At the top of a fogging robot's column the mist divides into four directions. The column is a tube of 90 mm outside diameter, bored to 85 mm for a depth of 26 mm; its rim is the datum. The joint uses a 79.5 × 3 mm O-ring and must come apart by hand for cleaning. Four flat PVC tubes, 38 × 10 mm with 4 mm corners and a 1.2 mm wall, stay in it for good, at right angles to each other. Each points straight outward and rises 28 degrees above level; 18 mm above the rim its axis is 38 mm out from the column's. Condensate of chlorine or peroxide must run back down the column. People knock it with up to 100 N. We build 300 a year.

Four slanted sockets in one small body would need a costly mould, and 300 a year don't pay for it. I turn the head from PVC rod, which cements to the tubes, and mill the sockets on an angle plate.

A cap 108 mm across and 18 mm high covers the column's rim. Below it a 24 mm spigot, 0.5 mm smaller than the bore, has an O-ring groove, whose floor lies 2.65 mm from the column's bore. The 3 mm ring is squeezed by 12%: it seals and holds the head, yet lets go by hand.

Inside, a 73 mm bore narrows to a 46 mm chamber through a cone, so no ledge holds condensate. Four 32 × 8 mm throats lead to the sockets, about 970 mm² in all.

Each socket has 0.2 mm of play all round for cement and is 17 mm deep on its axis. The slant would leave a feather edge above the tube, so the lip there is milled off square after 5 mm.

The model, in FreeCAD:

```python
"""Head. The origin is the middle of its top. A funnel leads the mist to four keyed sockets."""

import FreeCAD as App
import Part
from FreeCAD import Vector

COLUMN_SEAT = (85, 26)
PUSH_PLAY = 0.5
RING_GROOVE = (4, 2.65)
HEAD_D = 108
HEAD_H = 18
HEAD_R = 2
HEAD_SPIGOT, HEAD_BORE, HEAD_CHAMBER, HEAD_ROOF, HEAD_FUNNEL, THROAT = 24, 73, 46, 5, (16, 26), (32, 8, 10)
NOZZLE = (38, 10, 4)
NOZZLE_L = 133
NOZZLE_SUNK = 17
NOZZLE_ROOT = 38
NOZZLE_RISE = 28
NOZZLES = 4
NOZZLE_SOCKET = (NOZZLE[0] + 0.4, NOZZLE[1] + 0.4, NOZZLE[2] + 0.2)
LIP_W, LIP_L = 36, 5  # the lip over each socket ends square, in a land for the cement bead
NOZZLE_TILT = App.Rotation(Vector(0, 1, 0), 90 - NOZZLE_RISE) * App.Rotation(Vector(0, 0, 1), 90)
NOZZLE_PLACES = [
    App.Placement(Vector(0, 0, 0), App.Rotation(Vector(0, 0, 1), k * 360 / NOZZLES))
    * App.Placement(Vector(NOZZLE_ROOT, 0, 0), NOZZLE_TILT)
    * App.Placement(Vector(0, 0, -NOZZLE_SUNK), App.Rotation())
    for k in range(NOZZLES)
]


def slot(length, width, height):
    """A round-ended bar on the XY plane, centred on the origin, length over all."""
    x, r = (length - width) / 2, width / 2
    outline = Part.Wire([
        Part.LineSegment(Vector(-x, -r, 0), Vector(x, -r, 0)).toShape(),
        Part.Arc(Vector(x, -r, 0), Vector(x + r, 0, 0), Vector(x, r, 0)).toShape(),
        Part.LineSegment(Vector(x, r, 0), Vector(-x, r, 0)).toShape(),
        Part.Arc(Vector(-x, r, 0), Vector(-x - r, 0, 0), Vector(-x, -r, 0)).toShape(),
    ])
    return Part.Face(outline).extrude(Vector(0, 0, height))


seat, bore = -HEAD_H, COLUMN_SEAT[0] / 2
plug, tip = bore - PUSH_PLAY / 2, seat - HEAD_SPIGOT
groove_z, groove_r = seat - HEAD_SPIGOT / 2, bore - RING_GROOVE[1]

section = [
    (0, 0), (0, -HEAD_ROOF), (HEAD_CHAMBER / 2, -HEAD_ROOF), (HEAD_CHAMBER / 2, -HEAD_FUNNEL[0]), (HEAD_BORE / 2, -HEAD_FUNNEL[1]), (HEAD_BORE / 2, tip),
    (plug - 1, tip), (plug, tip + 2),
    (plug, groove_z - RING_GROOVE[0] / 2), (groove_r, groove_z - RING_GROOVE[0] / 2),
    (groove_r, groove_z + RING_GROOVE[0] / 2), (plug, groove_z + RING_GROOVE[0] / 2),
    (plug, seat), (HEAD_D / 2, seat), (HEAD_D / 2, 0), (0, 0),
]
profile = Part.Face(Part.makePolygon([Vector(x, 0, z) for x, z in section]))
head = profile.revolve(Vector(0, 0, 0), Vector(0, 0, 1), 360)
rim = [e for e in head.Edges if isinstance(e.Curve, Part.Circle) and abs(e.Curve.Radius - HEAD_D / 2) < 1e-6]
head = head.makeFillet(HEAD_R, rim)

socket = Part.makeBox(NOZZLE_SOCKET[0], NOZZLE_SOCKET[1], NOZZLE_L, Vector(-NOZZLE_SOCKET[0] / 2, -NOZZLE_SOCKET[1] / 2, 0))
socket = socket.makeFillet(NOZZLE_SOCKET[2], [e for e in socket.Edges if abs(e.Length - NOZZLE_L) < 1e-6])
throat = slot(THROAT[0], THROAT[1], -THROAT[2])
lip = slot(LIP_W, THROAT[1], NOZZLE_SUNK).translated(Vector(0, NOZZLE_SOCKET[1] / 2, LIP_L))

for tool in (socket, throat, lip):
    for place in NOZZLE_PLACES:
        head = head.cut(tool.transformed(place.toMatrix()))

result = head.removeSplitter()
Part.show(result)
```
